- Hides circuit boards beside the open working bay of a bench instrument. A technician must get it off quickly from the front.
- Datum: x right from the cabinet's left side, y back from its front plane, z up from the bay's deck.
- Boards and leads: x = 60 to 190, y = 23 to 100. The bay begins at x = 205 and needs a wide mouth for hands.
- Rear wall: y = 100, with slots 2 x 21 at x = 203.25, z = 112.5 and 432.5.
- Frame: front face at y = 1.5, with M4 threads at x = 34, z = 54.5 and 491.5.
- Side panel: ends at x = 22.85, but at x = 35.5 below z = 44. At each hinge it is cut away over a height of 62, centred on the hinge.
- Top rail: z = 511.5. The deck ends at x = 58; left of it the surface is 2.5 lower.
- Hinges, 60 high, at z = 168.5 and 449.5, reach x = 15.5.
- 4 mm door pin: x = 23.5, z = 308.5.
- Two 25 mm plugs face the bay at y = 64, z = 49.5 and 177.5.
- 400 a year.

One bent sheet can be both the front and the bay's side wall. I use 1.5 mm steel, laser-cut, bent twice by 45° and powder coated. The slanted facet takes 31 mm off the corner in both directions, which widens the bay's mouth for hands without touching the boards' space.

For quick removal only two countersunk screws hold the front. The far edge has two tabs, 20 mm high, that slide into the rear wall's slots as the cover is pushed back, so no screw is needed deep in the bay.

The outer edge follows its neighbours with a small seam. It is cut back below z = 44.5, reaches out to x = 17 beside each hinge to fill the gap there, and carries part of the door pin's 8 mm hole. A small tongue drops to z = −2.2 where the deck ends. The two 25 mm holes take the plugs.

CAD program (build123d, mm):

```python
"""Left cover. Here x runs from the cabinet's middle: take 370 from the brief's x, and add 267.5 to its z."""

import math
from build123d import *

HALF = 370
SKIN = 1.5
SEAM = 0.3
CHEEK_X = 347
RAIL_Z = 779
BULKHEAD_Y = 100
COVER_SCREW_Z = (322, 759)
COVER_SCREW_X = 336
FACET_X, FACET = -197, 31
BAY_X = FACET_X + FACET
ACCESS_PLUGS = [(64, 317), (64, 445)]
COVER_TABS_Z = (380, 700)
APRON_Z = 265
DECK_Z = 266
HINGE_Z = (436, 717)
DOOR_PIN = (346.5, 576)
CUT = Mode.SUBTRACT
WAY = {"+x": (1, 0, 0), "-x": (-1, 0, 0), "+y": (0, 1, 0), "-y": (0, -1, 0), "+z": (0, 0, 1), "-z": (0, 0, -1)}


def point(axis, level, u, v):
    """A point at that level on an axis; u and v are its other two coordinates, in the order x, y, z."""
    return {"x": (level, u, v), "y": (u, level, v), "z": (u, v, level)}[axis[-1]]


def across(axis, level):
    return {"x": Plane.YZ.offset(level), "y": Plane.XZ.offset(-level), "z": Plane.XY.offset(level)}[axis]


def facing(way, level, places):
    """Places on a face that looks that way, each with its z out of the face."""
    return [Plane(point(way, level, *p), x_dir=(0, 1, 0) if way[1] == "x" else (1, 0, 0), z_dir=WAY[way]).location for p in places]


def outline(corners, grow=0):
    """A sketch through corners (u, v) or (u, v, radius), grown or shrunk all round."""
    spots = [Vector(c[0], c[1]) for c in corners]
    turn = math.copysign(1, sum(a.cross(b).Z for a, b in zip(spots, spots[1:] + spots[:1])))
    rounded = []
    for k, corner in enumerate(corners):
        before, after = (spots[k] - spots[k - 1]).normalized(), (spots[(k + 1) % len(spots)] - spots[k]).normalized()
        out = Vector(before.Y + after.Y, -before.X - after.X) * (turn / (1 + before.dot(after)))
        radius = corner[2] if len(corner) > 2 else 0
        rounded.append((spots[k] + out * grow, radius and max(radius + grow * turn * math.copysign(1, before.cross(after).Z), 0.8)))
    rounded = rounded[::int(turn)]
    with BuildSketch() as sketch:
        Polygon(*[(p.X, p.Y) for p, _ in rounded], align=None)
        for spot, radius in rounded:
            if radius:
                fillet(sketch.vertices().sort_by_distance(spot)[0], radius)
    return sketch.sketch


def prism(axis, start, end, corners, mode=Mode.ADD, draft=0, grow=0):
    """Extrudes an outline from start to end along an axis; with draft it narrows toward the end."""
    face = (across(axis, start) * outline(corners, grow)).face()
    way = Vector(WAY["+" + axis]) * math.copysign(1, end - start)
    extrude(face if face.normal_at().dot(way) > 0 else -face, abs(end - start), dir=way, taper=draft, mode=mode)


def block(x0, x1, y0, y1, z0, z1, mode=Mode.ADD):
    with Locations(((x0 + x1) / 2, (y0 + y1) / 2, (z0 + z1) / 2)):
        Box(abs(x1 - x0), abs(y1 - y0), abs(z1 - z0), mode=mode)


def rounds(axis, start, end, places, d, mode=Mode.ADD, draft=0):
    """Bosses or plain holes from start to end along an axis; with draft they narrow toward the end."""
    length, low = abs(end - start), (Align.CENTER, Align.CENTER, Align.MIN)
    with Locations(*facing(("+" if end > start else "-") + axis, start, places)):
        if draft:
            Cone(d / 2, d / 2 - length * math.tan(math.radians(draft)), length, align=low, mode=mode)
        else:
            Cylinder(d / 2, length, align=low, mode=mode)


def revolved(profile):
    """A round solid about z from its half section (radius, z)."""
    with BuildPart(mode=Mode.PRIVATE) as solid:
        with Locations((0, 0, 0)):
            revolve((Plane.XZ * outline(profile)).face(), Axis.Z)
    return solid.part


def drilled(places, *steps, sink=0, tip=True):
    """Holes at places, each a row of (diameter, depth) from the mouth down, ending in the drill's point."""
    profile, depth = [(0, 0)], 0
    if sink:
        profile.append((sink / 2, 0))
        depth = (sink - steps[0][0]) / 2
    for d, deep in steps:
        profile += [(d / 2, -depth), (d / 2, -deep)]
        depth = deep
    tool = revolved(profile + [(0, -depth - 0.3 * steps[-1][0] * tip)])
    with Locations(*places):
        add(tool, mode=CUT)


def folded(axis, start, end, line, t, radius=None, mode=Mode.ADD):
    """A strip of sheet from start to end along an axis; line is one face of its section, the metal lies to its left."""
    spots = [Vector(p) for p in line]
    ways = [(b - a).normalized() for a, b in zip(spots, spots[1:])]
    near, far = [], []
    for k, spot in enumerate(spots):
        before, after = ways[max(k - 1, 0)], ways[min(k, len(ways) - 1)]
        other = spot + Vector(-before.Y - after.Y, before.X + after.X) * (t / (1 + before.dot(after)))
        bend, inner = before.cross(after).Z, radius or t
        near.append((spot.X, spot.Y, 0 if abs(bend) < 1e-6 else inner + t * (bend > 0)))
        far.append((other.X, other.Y, 0 if abs(bend) < 1e-6 else inner + t * (bend < 0)))
    prism(axis, start, end, near + far[::-1], mode)


def handed(part, side):
    """The right-hand piece as it is, or its mirror image for the left."""
    with BuildPart() as piece:
        add(part if side > 0 else part.mirror(Plane.YZ))
    return piece.part


def countersunk(places):
    """Seats for the undercut countersunk M4 screws."""
    drilled(places, (5.6, 5), sink=7.6, tip=False)


def front_strip():
    """The cover's outer edge, drawn right-handed; the whole cover is mirrored at the end."""
    edge = CHEEK_X - SEAM / 2
    for z in HINGE_Z:
        block(edge - 1, 353, 0, SKIN, z - 30.5, z + 30.5)
    block(334, HALF, -1, 2, 0, 312, CUT)
    rounds("y", 0, SKIN, [DOOR_PIN], 8, CUT)
    countersunk(facing("-y", 0, [(COVER_SCREW_X, z) for z in COVER_SCREW_Z]))


bottom = DECK_Z + SKIN + SEAM
with BuildPart() as cover:
    folded("z", bottom, RAIL_Z - 0.5, [(-BAY_X, BULKHEAD_Y - SEAM), (-BAY_X, FACET), (-FACET_X, 0), (CHEEK_X - SEAM / 2, 0)], SKIN)
    block(313, 334, 0, SKIN, APRON_Z + SEAM, bottom + 1)
    front_strip()
    for z in COVER_TABS_Z:
        block(-BAY_X, SKIN - BAY_X, BULKHEAD_Y - 1, BULKHEAD_Y + 5, z - 10, z + 10)
    rounds("x", -BAY_X, SKIN - BAY_X, ACCESS_PLUGS, 25, CUT)

result = handed(cover.part, -1)
```
